Carries a palletizing robot's elbow on its shoulder. Datum: shoulder axis and mid-plane; x along the arm, y to its rear, z to the right, mm.

- Reducer, left: face z −185, pilot 140, twelve M16 on a 200 circle.
- Crank's bearing, right: 140 × 26, within z 122; the crank starts at z 130.
- Elbow at x 1,280: two bearings 32016, outside 125, backs at z ±124, greased between lip seals of 125 × 12 and 110 × 10. Fork legs at z ±146.
- A 19 mm harness crosses both axes and runs up the arm, protected.
- Elbow buffer, 100 wide, stud M12 × 16: x 640, foot at y 91. The parallel bar, behind the arm, strikes it with up to 109 kN at each limit of the elbow.
- Frame buffers: leaning 85° forward, two of 77 kN at z −70 and 52, 235 ahead and 133 below; leaning 42° back, one of 109 kN at z −144, 60 ahead and 248 below.
- Gauge pin for the axis's zero, 8 mm, through the frame's left side: x 208, y 0.
- Drive torque 12.3 kNm. 400 a year.

A closed box is stiff in bending and twist, and its inside shelters the harness. Sand casting with a core gives that in one piece, and the bearing seats come with it. Ductile iron stands the buffers' blows, and its weight counts less than any beyond the elbow.

The walls are about 13 to 16 mm along the shaft. The box tapers from about 300 mm deep at the foot to 176 at the head, as the bending falls off.

Foot and head are slotted, so the harness crosses each axis near its centre and hardly changes length. Two windows in the right side let a hand reach the clips, and support the core.

Forward, the arm's own front meets the two buffers. Backward there is nothing to hit, so a horn reaches about 290 mm from the axis to the third one.

At the head each side is bored in steps for an outer seal, a bearing and an inner seal. All seats are cut from two sides, on raised pads.

The model, in FreeCAD:

```python
"""Lower arm."""

import math
import FreeCAD as App
import Part
from FreeCAD import Vector

PITCH = {3: 0.5, 4: 0.7, 5: 0.8, 6: 1, 8: 1.25, 10: 1.5, 12: 1.75, 16: 2, 20: 2.5, 24: 3}
LEFT, RIGHT = SIDES = -1, 1
UPRIGHT = App.Placement(Vector(), App.Rotation(Vector(1, 0, 0), 90))


def polar(r, angle):
    return r * math.cos(math.radians(angle)), r * math.sin(math.radians(angle))


def circle(count, d, start=0):
    return [polar(d / 2, start + 360 * k / count) for k in range(count)]


def at(x, y, z=0):
    return App.Placement(Vector(x, y, z), App.Rotation())


def placed(shape, place):
    return shape.transformed(place.toMatrix())


def on(face, spots):
    return [face * at(*spot) for spot in spots]


def flank(side, z, x=0, y=0):
    """A face that looks outward, z from a link's middle."""
    return App.Placement(Vector(x, y, side * z), App.Rotation(Vector(1, 0, 0), 90 - 90 * side))


def tapped(places, d, thread):
    return places, d, thread + 3 * PITCH[d], thread


def gauge_holes(places, depth):
    """A ground pin through two of these sets an axis's zero."""
    return places, 8, depth, 0


LOWER_RANGE = (-42, 85)
DAMPER_D = 100
DAMPER_STUD = 16
GAUGE_ARM = 208
LOWER_LENGTH = 1280
DRAFT = 1.5
LEAD_IN = 0.6
PRESS = 0.04
PILOT = 6
SHOULDER_FACE = 185
SHOULDER_PILOT = 140
SHOULDER_OUT_SCREWS = circle(12, 200, 15)
ELBOW_HALF = 140
ELBOW_GAP = 78
ELBOW_OD = 125
ELBOW_WIDTH = 29
ELBOW_BACK = 124
INNER_SEAL, INNER_SEAL_Z, ELBOW_CORE = (110, 10), 83, 100  # each elbow bearing is greased for life between two lip seals
LOWER_ROWS = [(0, -152, 152, -176, 116, 5, 0), (150, -150, 132, -174, 117, 5, 0), (330, -146, 102, -150, 119, 4.5, 0), (560, -140, 90, -132, 120, 4.5, 0),
              (800, -128, 86, -128, 124, 4.5, 0), (1000, -108, 84, -130, 129, 4.5, 0), (1160, -90, 85, -133, 133, 5, 0), (LOWER_LENGTH, -88, 88, -134, 134, 5, 0)]
LOWER_ROOM = [(120, -112, 100, -112, 52, 4, 0), (200, -122, 102, -122, 64, 4, 0), (330, -132, 88, -134, 103, 4.5, 0), (560, -127, 77, -119, 107, 4.5, 0),
              (800, -115, 73, -115, 111, 4.5, 0), (1000, -95, 71, -116, 115, 4.5, 0), (1130, -72, 66, -82, 82, 4, 0), (1220, -60, 60, -68, 68, 4, 0)]
FOOT_GAP, FOOT_DEPTH, HEAD_DEPTH, FOOT_FACE = (-133, 70), 175, 110, 122
FOOT_HORN = [(-60, -60, 60), (-6, -280, 10), (48, -280, 10), (48, -100, 10)]  # as it lies at its damper
CRANK_BEARING, CRANK_FLOAT = (80, 140, 26), 2  # 6216; the crank's stub floats in it, as each reducer locates its own link
LOWER_CLIPS = [at(330, 0, -50), at(1000, 12, -30)]
ELBOW_DAMPER = App.Placement(Vector(LOWER_LENGTH / 2, 91, 0), App.Rotation(Vector(1, 0, 0), -90))  # one hub of the parallel bar meets it at each limit of the elbow
# each seat: place, diameter of its faced pad, bores (diameter, depth)
LOWER_SEATS = [(flank(LEFT, SHOULDER_FACE), 276, [(SHOULDER_PILOT, PILOT + 1)]), (flank(RIGHT, FOOT_FACE), 184, [(CRANK_BEARING[1] - PRESS / 2, CRANK_BEARING[2] + CRANK_FLOAT)]),
               *[(flank(s, ELBOW_HALF, LOWER_LENGTH), 160, [(ELBOW_OD - PRESS, ELBOW_HALF - ELBOW_BACK + ELBOW_WIDTH), (INNER_SEAL[0], ELBOW_HALF - INNER_SEAL_Z)]) for s in SIDES]]
# each set of holes: places, diameter, depth, thread
LOWER_HOLES = [tapped(on(flank(LEFT, SHOULDER_FACE), SHOULDER_OUT_SCREWS), 16, 34), tapped(LOWER_CLIPS, 6, 14), gauge_holes([flank(LEFT, 172, GAUGE_ARM)], 20)]
LOWER_JIG_HOLES = [([ELBOW_DAMPER], 12, 32, DAMPER_STUD + 3)]


def outline(corners, z, grow=0):
    """A band drawn round the corners, at height z."""
    discs = [(Vector(x, y, z), r + grow) for x, y, r in corners]
    normals = []
    for (a, ra), (b, rb) in zip(discs, discs[1:] + discs[:1]):
        normals.append(math.degrees(math.atan2((b - a).y, (b - a).x) - math.acos((ra - rb) / (b - a).Length)))
    edges = []
    for k, (centre, r) in enumerate(discs):
        come, go, (after, r_after) = normals[k - 1], normals[k], discs[(k + 1) % len(discs)]
        turn = (go - come) % 360
        edges.append(Part.Arc(*[centre + Vector(*polar(r, come + turn * part)) for part in (0, 0.5, 1)]).toShape())
        edges.append(Part.LineSegment(centre + Vector(*polar(r, go)), after + Vector(*polar(r_after, go))).toShape())
    return Part.Wire(edges)


def slab(corners, z0, z1, edge):
    """A drafted block, widest at z0, with its rim at z1 rounded."""
    lean = abs(z1 - z0) * math.tan(math.radians(DRAFT))
    block = Part.makeLoft([outline(corners, z0), outline(corners, z1, -lean)], True, True)
    return block.makeFillet(edge, [e for e in block.Edges if abs(e.CenterOfMass.z - z1) < 0.01])


def boss(face, d, height):
    """A round drafted pad that ends at the face."""
    grow = height * math.tan(math.radians(DRAFT))
    return placed(Part.makeCone(d / 2 + grow, d / 2, height, Vector(0, 0, -height)), face)


def prism(corners, z0, z1):
    return Part.Face(outline(corners, z0)).extrude(Vector(0, 0, z1 - z0))


def rod(d, z0, z1, x=0):
    return Part.makeCylinder(d / 2, z1 - z0, Vector(x, 0, z0))


def stepped(steps, lead=0):
    """A cutter that goes down from z = 0 in steps of (diameter, depth)."""
    pieces, top = [], lead
    if lead:
        r = steps[0][0] / 2
        pieces.append(Part.makeCone(r, r + lead, lead, Vector(0, 0, -lead)))
    for d, depth in steps:
        pieces.append(rod(d, -depth, -top))
        top = depth
    return pieces[0].multiFuse(pieces[1:]) if len(pieces) > 1 else pieces[0]


def drill(part, patterns):
    """Threads are drawn at their major diameter, with the tap drill's hole under them."""
    for places, d, depth, thread in patterns:
        steps = [(d, thread), (round(d - PITCH[d], 1), depth)] if 0 < thread < depth else [(d, depth)]
        tool = stepped(steps)
        part = part.cut([placed(tool, place) for place in places])
    return part


def bore(part, seats):
    return part.cut([placed(stepped(steps, LEAD_IN), place) for place, _, steps in seats])


def spline(points, first, last):
    """A cubic through the points at parameters 0, 1, 2..., with its end derivatives given."""
    ratios, parts = [0], [first]
    for a, b in zip(points, points[2:]):
        ratios.append(1 / (4 - ratios[-1]))
        parts.append(((b - a) * 3 - parts[-1]) * ratios[-1])
    slopes = [last]
    for ratio, part in zip(ratios[:0:-1], parts[:0:-1]):
        slopes = [part - slopes[0] * ratio] + slopes
    inner = [p * 2 - q + (m * 2 + n) * (1 / 3) for p, q, m, n in zip(points[1:], points[2:], slopes, slopes[1:])]
    poles = [points[0], points[0] + first * (1 / 3), *inner, points[-1] - last * (1 / 3), points[-1]]
    curve = Part.BSplineCurve()
    curve.buildFromPolesMultsKnots(poles, [4] + [1] * (len(points) - 2) + [4], [float(k) for k in range(len(points))], False, 3)
    return curve.toShape()


def section(x, y0, y1, z0, z1, n, narrow, parting):
    """A rounded outline across x; both halves lean in from the parting."""
    y, half, edges = (y0 + y1) / 2, (y1 - y0) / 2, []
    for high in (z1 - parting, z0 - parting):
        lean = min(2 * math.tan(math.radians(DRAFT)) * abs(high), 0.6 * half)
        fine = []
        for k in range(201):
            across, rise = (math.copysign(abs(round(v, 9)) ** (2 / n), v) for v in polar(1, 0.9 * k))
            fine.append(Vector(x, y + (half - lean * rise) * across, parting + high * rise * (1 - narrow * (across + 1) / 2)))
        run = [0]
        for a, b in zip(fine, fine[1:]):
            run.append(run[-1] + (b - a).Length)
        points = [fine[0]]
        for k in range(1, 14):
            s = run[-1] * k / 14
            i = max(j for j, length in enumerate(run) if length <= s)
            points.append(fine[i] + (fine[i + 1] - fine[i]) * ((s - run[i]) / (run[i + 1] - run[i])))
        points.append(fine[-1])
        ways = [Vector(0, -lean, way * high).normalize() * (run[-1] / 14) for way in (1, -1)]
        edges.append(spline(points, *ways))
    return Part.Wire(edges)


def barrel(row, way):
    """Rows that close an end in a half round about its pivot."""
    x, y0, y1, z0, z1, n, narrow = row
    spots = [polar(1, angle) for angle in (14, 28, 42, 56, 68, 78)]
    return [(x + way * y1 * s, y0 * c, y1 * c, z0 * (1 - 0.25 * (1 - c) ** 2), z1 * (1 - 0.25 * (1 - c) ** 2), n, narrow) for c, s in spots][::way]


def body(rows, round_start=False, round_end=False, parting=0, count=36):
    """A smooth solid along x, lofted through even sections on curves that never overshoot the rows."""
    rows = barrel(rows[0], -1) * round_start + rows + barrel(rows[-1], 1) * round_end
    steps = [math.hypot(b[0] - a[0], max(abs(v - u) for u, v in zip(a[1:5], b[1:5]))) ** 0.5 for a, b in zip(rows, rows[1:])]
    rates = [[(v - u) / h for u, v in zip(a, b)] for a, b, h in zip(rows, rows[1:], steps)]
    slopes = [rates[0], *([2 * p * q / (p + q) if p * q > 0 else 0 for p, q in zip(a, b)] for a, b in zip(rates, rates[1:])), rates[-1]]
    wires = []
    for i in range(count):
        s, k = i * sum(steps) / (count - 1), 0
        while k < len(steps) - 1 and s > steps[k]:
            s, k = s - steps[k], k + 1
        t, h = s / steps[k], steps[k]
        row = [(1 + 2 * t) * (1 - t) ** 2 * a + t * (1 - t) ** 2 * h * p + t * t * (3 - 2 * t) * b + t * t * (t - 1) * h * q
               for a, b, p, q in zip(rows[k], rows[k + 1], slopes[k], slopes[k + 1])]
        wires.append(section(*row, parting))
    return Part.makeLoft(wires, True, False, False, 8)


def lower_gaps():
    """The gaps of the foot and of the head, through which the harness crosses both axes."""
    r, (z0, z1), head = 24, FOOT_GAP, LOWER_LENGTH - HEAD_DEPTH
    foot = [(FOOT_DEPTH - r, z1 - r, r), (-200, z1 - r, r), (-200, z0 + r, r), (FOOT_DEPTH - r, z0 + r, r)]
    top = [(head + 250, ELBOW_GAP - r, r), (head + r, ELBOW_GAP - r, r), (head + r, r - ELBOW_GAP, r), (head + 250, r - ELBOW_GAP, r)]
    return [placed(prism(corners, -200, 200), UPRIGHT) for corners in (foot, top)]


def clip_window(clip):
    x, y = clip.Base.x, clip.Base.y
    return [(x - 40, y - 15, 42), (x + 40, y - 15, 42)]


def lower_arm_casting():
    arm = body(LOWER_ROWS, True, True)
    arm = arm.fuse([boss(place, pad, 56) for place, pad, _ in LOWER_SEATS])
    horn = slab(FOOT_HORN, FOOT_GAP[0] - 1, LOWER_ROWS[0][3] - 2, 6)
    turn = App.Placement(Vector(), App.Rotation(Vector(0, 0, 1), LOWER_RANGE[0] - 90))
    arm = arm.fuse(placed(horn, turn)).removeSplitter()
    arm = arm.cut(body(LOWER_ROOM, count=20))
    arm = arm.cut(lower_gaps())
    arm = arm.fuse([boss(clip, 34, 93) for clip in LOWER_CLIPS] + [boss(ELBOW_DAMPER, DAMPER_D, 24)]).removeSplitter()
    arm = arm.cut([prism(clip_window(clip), 60, 160) for clip in LOWER_CLIPS])
    return arm.cut([rod(124, -200, 200), rod(ELBOW_CORE, -200, 200, LOWER_LENGTH)])


arm = lower_arm_casting()
arm = bore(arm, LOWER_SEATS)
arm = drill(arm, LOWER_HOLES + LOWER_JIG_HOLES)

result = arm
Part.show(result)
```
